The cover closes the open front of a mixer's housing and presents its controls to a standing user. From the motor axis and the bench (x across, y forward, z up), the housing is 384 wide and ends at y 98; M5 screws enter at x 0 and ±136, y 89, up through the base, whose top is z 21, and down through the deck, whose underside is z 107.5; nothing may pass y 160. From the control face's centre, x to the user's right, it takes a 282 x 65 key panel centred at (16, 0), displays of 30 x 14 at (-8, 0) and (58.5, 0), a rocker with a 27.2 x 12.2 cut-out at (-92, -14), a 10 x 24 connector slot at (144, 0), six 4.2 mm board standoffs at x -29, 48 and 125, y ±24, and an M4 earth stud at (-55, 0). Fingers press with up to 8 N; 1,200 are made yearly.

A standing user looks down, so the control face leans back 30 degrees. It is 78 mm long, which leaves 6.5 mm above and below the 65 mm panel, enough to keep it off the bends. The face ends at a nose just under 140 mm in front of the motor axis; there the sheet turns by 90 degrees and runs back to the base.

I use 1.5 mm steel, laser cut, bent with the cheeks first, and powder coated. No press tool is needed. Two flanges run back to y 81, one on the base and one under the deck. Each has three 6.4 mm holes for M5 clinch nuts, so no loose nut has to be held inside. The cheeks stop 0.3 mm short of the housing.

The display openings are 31 x 15 mm, 0.5 mm clear all round. The earth stud's seat is masked from the powder.

CAD program (build123d, mm):

```python
"""Front cover."""

import math
from build123d import *

UP = (Align.CENTER, Align.CENTER, Align.MIN)
BASE_T = 12
FOOT_H = 9
BASE_TOP = FOOT_H + BASE_T
SHEET, BEND_R = 1.5, 1.5
CASE_W = 384
CASE_H = 88
CASE_FRONT = 98
SEAM = 0.3
DECK_Z = BASE_TOP + CASE_H
COVER_SCREWS = [(x, 89) for x in (-136, 0, 136)]
CLINCH_HOLE = 6.4  # for M5 clinch nuts
SNAP_CUT = (27.2, 12.2)  # cut-out for the rocker
BROW_Y, FACE_L, FACE_TILT = 102, 78, 30
COVER_BACK = 81  # edge of both flanges
SIN, COS = math.sin(math.radians(FACE_TILT)), math.cos(math.radians(FACE_TILT))
BROW = (BROW_Y, DECK_Z - SHEET)
NOSE = (BROW_Y + FACE_L * SIN, BROW[1] - FACE_L * COS)
CHIN = (NOSE[0] - (NOSE[1] - BASE_TOP) * COS / SIN, BASE_TOP)
FACE = Plane((0, (BROW[0] + NOSE[0]) / 2, (BROW[1] + NOSE[1]) / 2), x_dir=(-1, 0, 0), z_dir=(0, COS, SIN))
DISPLAYS, DISPLAY_SIZE = [(-8, 0), (58.5, 0)], (30, 14, 7)
ROCKER_AT = (-92, -14)
TAIL_AT, TAIL_SLOT = (144, 0), (10, 24)
BOARD_X = 48
BOARD_HOLES = [(x, y) for x in (-77, 0, 77) for y in (-24, 24)]
BOND_AT = (-55, 0)  # the cover's earth stud, clinched in bare steel and masked with its seat


def folded(points, t, r):
    """The section of a sheet that is bent along these outside corners; the metal lies to their left."""
    with BuildSketch(mode=Mode.PRIVATE) as section:
        with BuildLine():
            FilletPolyline(*points, radius=r + t)
            offset(amount=t, side=Side.LEFT)
        make_face()
    return section.sketch


w, bend, back = CASE_W / 2, SHEET + BEND_R, CASE_FRONT + SEAM
with BuildPart() as cover:  # in the product's frame
    with BuildSketch(Plane.YZ.offset(w)):
        Polygon((back, BASE_TOP), CHIN, NOSE, BROW, (back, BROW[1]), align=None)
    extrude(amount=-SHEET)
    mirror(about=Plane.YZ)
    with Locations(FACE):
        Box(CASE_W, 2 * FACE_L, 2 * bend, mode=Mode.SUBTRACT)
    with BuildSketch(Plane(FACE.origin, FACE.x_dir, -FACE.y_dir)):
        add(folded([(w, -bend - 1), (w, 0), (-w, 0), (-w, -bend - 1)], SHEET, BEND_R))
    extrude(amount=FACE_L / 2 - bend, both=True)
    with BuildSketch(Plane.YZ):
        add(folded([(COVER_BACK, BASE_TOP), CHIN, NOSE, BROW, (COVER_BACK, BROW[1])], SHEET, BEND_R))
    extrude(amount=w - bend - SEAM, both=True)
    with Locations(*COVER_SCREWS):
        Cylinder(CLINCH_HOLE / 2, DECK_Z, align=UP, mode=Mode.SUBTRACT)
    with BuildSketch(FACE):
        with Locations(*DISPLAYS):
            Rectangle(DISPLAY_SIZE[0] + 1, DISPLAY_SIZE[1] + 1)
        with Locations(ROCKER_AT):
            Rectangle(*SNAP_CUT)
        with Locations(TAIL_AT):
            RectangleRounded(*TAIL_SLOT, 2)
        with Locations(*[(BOARD_X + x, y) for x, y in BOARD_HOLES]):
            Circle(2.1)
        with Locations(BOND_AT):
            Circle(2)
    extrude(amount=-SHEET, mode=Mode.SUBTRACT)

result = cover.part
```
